- Job: close the dust well of a floor sweeper, open by a fingernail, and steer the air inside. Yearly need: 300,000.
- Datum: body centre, z from the floor, +y forward.
- Deck at z 51.5 inside a rim of radius 72.8; a finger recess lies at the rear. The front panel's edge is at y 8.65.
- Pivots: two fixed bars, 2 across, at x ±58, y 3.2, z 52.4, each 8.4 long between cheeks. The lid swings up 119°. For its nose the deck is open from y 2.3 to 9, and from y 0 beyond x ±66.5; at each bar a pocket 8.4 wide runs back through the deck to y -6.5.
- Latch ledges at x ±46: edge at y -48.6, underside at z 42, each in a slot 6.6 wide running forward to y -46, its rear wall leaning back to y -50.1 at the deck.
- Well: 92 wide, y -0.5 to -61.5, corner radii 33 at the rear and 5 at the front. Dirty air enters at y -10, facing forward. A platform at z 46.6, 57 wide, carries a filter centred at (0, -43), radius 14.5, top at z 49.8, which must not lift out.
- Opening pull about 5 N. Dust, frequent use, no tools.

Hinge, latch and air guide can all be one ABS moulding, with slides for the barbs and hinge fingers. The plate is 1.5 mm thick with a skirt, and an 18 mm notch in the skirt lets a nail under it.

Each bar snaps between lugs and a sprung finger 5 wide and 1.2 thick. The finger gives 0.4 mm about 9 mm from its root: 1.5 × 1.2 × 0.4 / 9² = 0.9 % strain, which ABS stands.

The catches are 6 wide and 1.2 thick and overlap their ledges by 0.5 mm. The lid's swing carries the barbs about 0.3 mm further back as they pass, so each catch bends 0.8 mm about 10.5 mm from its root: 1.5 × 1.2 × 0.8 / 10.5² = 1.3 % strain, just within the 1.5 % or so that ABS takes in frequent use. Their barbs slope both ways, so a pull frees them and a push shuts them.

The pull is too hard as drawn. Bent 0.8 mm, each catch presses on its ledge with 2300 × 6 × 1.2³ × 0.8 / (4 × 10.5³) = 4.1 N. The barb's slope of 0.6 in 1, at a friction of 0.3, turns this into 4.1 × 0.9 / 0.82 = 4.5 N of lift. The ledges lie 52 mm behind the bars and 10 mm below them, and the nail pulls 74 mm behind them: 2 × (4.5 × 52 + 4.1 × 10) / 74 = 7.4 N, where about 5 N is wanted. The catches must be 4 wide instead of 6: 7.4 × 4 / 6 = 4.9 N, at the same strain.

A rib lies on the deck round the well. A baffle 62 mm long at y -20 comes within 0.4 mm of the platform and sends the air round its ends. Three pegs end 0.3 mm above the filter and keep it in.

CAD program (CadQuery, mm):

```python
"""Dust lid."""

from math import sqrt
import cadquery as cq

WALL, THIN, DRAFT = 1.5, 1.2, 1
PANEL_R = 71
DECK = 51.5
TOP = 55
PLATE = TOP - WALL
SEAM_Y, SEAM_GAP, SEAM_CORNER, EDGE_R = 8.4, 0.5, 1.5, 0.5
GRIP_HALF = 9  # nail notch in the lid's skirt
HINGE_Y, HINGE_Z, HINGE_X, HINGE_D, HINGE_PLAY = 3.2, 52.4, 58, 2, 0.1
CLIP_W, CLIP_L, CLIP_SNAP, LUG_W = 5, 8, 0.4, 1.5
KNUCKLE_HALF, CLIP_TOP = CLIP_W / 2 + LUG_W, HINGE_Z - HINGE_D / 2 - HINGE_PLAY
CATCH_X = 46
CATCH_Y = -48.5
CATCH_Z = 42
CATCH_W = 6
CATCH_T = 1.2
BARB = 0.6
BARB_RAMP, CATCH_TIP = 1, CATCH_Z - 3
DUST_HALF = 46
DUST_FRONT = -0.5
DUST_REAR = -61.5
DUST_CORNER = 33
TUNNEL_TOP = 45.4
PLATFORM = TUNNEL_TOP + THIN
BAFFLE_Y, BAFFLE_HALF = -20, 31
FILTER_H = 2.7
MESH_D = 29
MESH_T = 0.5
BLOWER_AT = (0, -43)


def block(x0, x1, y0, y1, z0, z1):
    return cq.Workplane("XY", origin=(x0, y0, z0)).box(x1 - x0, y1 - y0, z1 - z0, centered=False)


def across(profile, x0, x1):
    """Extrudes a profile of (y, z) along x."""
    return cq.Workplane("YZ", origin=(x0, 0, 0)).polyline(profile).close().extrude(x1 - x0)


def dust_block(grow):
    """The well's outline, grown, from the deck to the plate."""
    x, front, rear = DUST_HALF + grow, DUST_FRONT + grow, DUST_REAR - grow
    return (
        block(-x, x, rear, front, DECK, PLATE)
        .edges("|Z").edges("<Y").fillet(DUST_CORNER + grow)
        .edges("|Z").edges(">Y").fillet(5 + grow)
    )


def segment(radius, y):
    """What lies of a disc behind y."""
    half = sqrt(radius**2 - y**2)
    return (
        cq.Sketch()
        .segment((half, y), (-half, y))
        .arc((-half, y), (0, -radius), (half, y))
        .assemble()
    )


def top_plate():
    """A plate with a skirt round its arc, open toward the seam."""
    edge = SEAM_Y - SEAM_GAP / 2
    deck = cq.Workplane("XY", origin=(0, 0, DECK))
    plate = (
        deck.placeSketch(segment(PANEL_R, edge).vertices().fillet(SEAM_CORNER))
        .extrude(TOP - DECK, taper=DRAFT)
        .faces(">Z").edges().fillet(EDGE_R)
    )
    inside = (
        cq.Workplane("XY", origin=(0, 0, DECK))
        .placeSketch(segment(PANEL_R - THIN, edge - 2.5))
        .extrude(PLATE - DECK)
    )
    return plate.cut(inside).cut(block(-PANEL_R + 3.5, PANEL_R - 3.5, edge - 3, edge + 3, DECK, PLATE))


def make_dust_lid():
    lid = top_plate()
    # the skirt is open at the finger recess, so that a nail goes under the plate
    lid = lid.cut(
        cq.Workplane("XY", origin=(0, -PANEL_R + 1, DECK))
        .rect(2 * GRIP_HALF, 6)
        .extrude(PLATE - DECK, taper=15)
    )
    # a rib lies on the deck all round the well, and three pegs keep the filter in its seat
    lid = lid.union(dust_block(THIN).cut(dust_block(0.1)))
    lid = lid.union(
        cq.Workplane("XY", origin=(*BLOWER_AT, PLATE))
        .polarArray(MESH_D / 2 - 1, 90, 360, 3)
        .circle(1.6 / 2)
        .extrude(PLATFORM + FILTER_H + MESH_T + 0.3 - PLATE, taper=DRAFT)
    )
    # a baffle behind the air inlet sends the air round through the well's deep sides
    lid = lid.union(
        cq.Workplane("XY", origin=(0, BAFFLE_Y, PLATE))
        .slot2D(2 * BAFFLE_HALF, 1.1)
        .extrude(PLATFORM + 0.4 - PLATE, taper=0.6)
    )
    for side in (1, -1):
        # the pivot bar lies between two pairs of lugs, on a long finger that lets it duck under the front pair
        x, root, room = side * HINGE_X, HINGE_Y - CLIP_L, HINGE_D / 2 + HINGE_PLAY
        crest, foot = CLIP_TOP + HINGE_D - CLIP_SNAP, CLIP_TOP - THIN
        finger = across(
            [(root - THIN, PLATE), (root - THIN + 0.06, foot), (HINGE_Y + 2.6, foot), (HINGE_Y + 2.6, CLIP_TOP - 0.6),
             (HINGE_Y + 1.6, CLIP_TOP - 0.02), (root, CLIP_TOP + 0.1), (root, PLATE)],
            x - CLIP_W / 2, x + CLIP_W / 2,
        )
        finger = finger.edges(cq.selectors.NearestToPointSelector((x, root, CLIP_TOP + 0.1))).fillet(0.5)
        lid = lid.union(finger)
        for x0 in (x - KNUCKLE_HALF, x + CLIP_W / 2):
            lid = lid.union(block(x0, x0 + LUG_W, HINGE_Y - room - THIN, HINGE_Y - room, DECK, PLATE))
            lid = lid.union(across(
                [(HINGE_Y + 0.5, PLATE), (HINGE_Y + 1, crest), (HINGE_Y + 1.3, crest), (HINGE_Y + 2.6, PLATE)],
                x0, x0 + LUG_W,
            ))
        # catch: its barb has a ramp each way, so that a finger opens and shuts it
        x, front, tip = side * CATCH_X, CATCH_Y + CATCH_T, CATCH_Y - BARB
        lid = lid.union(across(
            [(front + 0.14, PLATE), (front, CATCH_TIP), (CATCH_Y + 0.25, CATCH_TIP), (tip, CATCH_Z - BARB_RAMP - 0.3),
             (tip, CATCH_Z - BARB_RAMP), (CATCH_Y, CATCH_Z), (CATCH_Y, DECK), (tip, DECK), (tip, PLATE)],
            x - CATCH_W / 2, x + CATCH_W / 2,
        ))
    return lid


result = make_dust_lid()
```
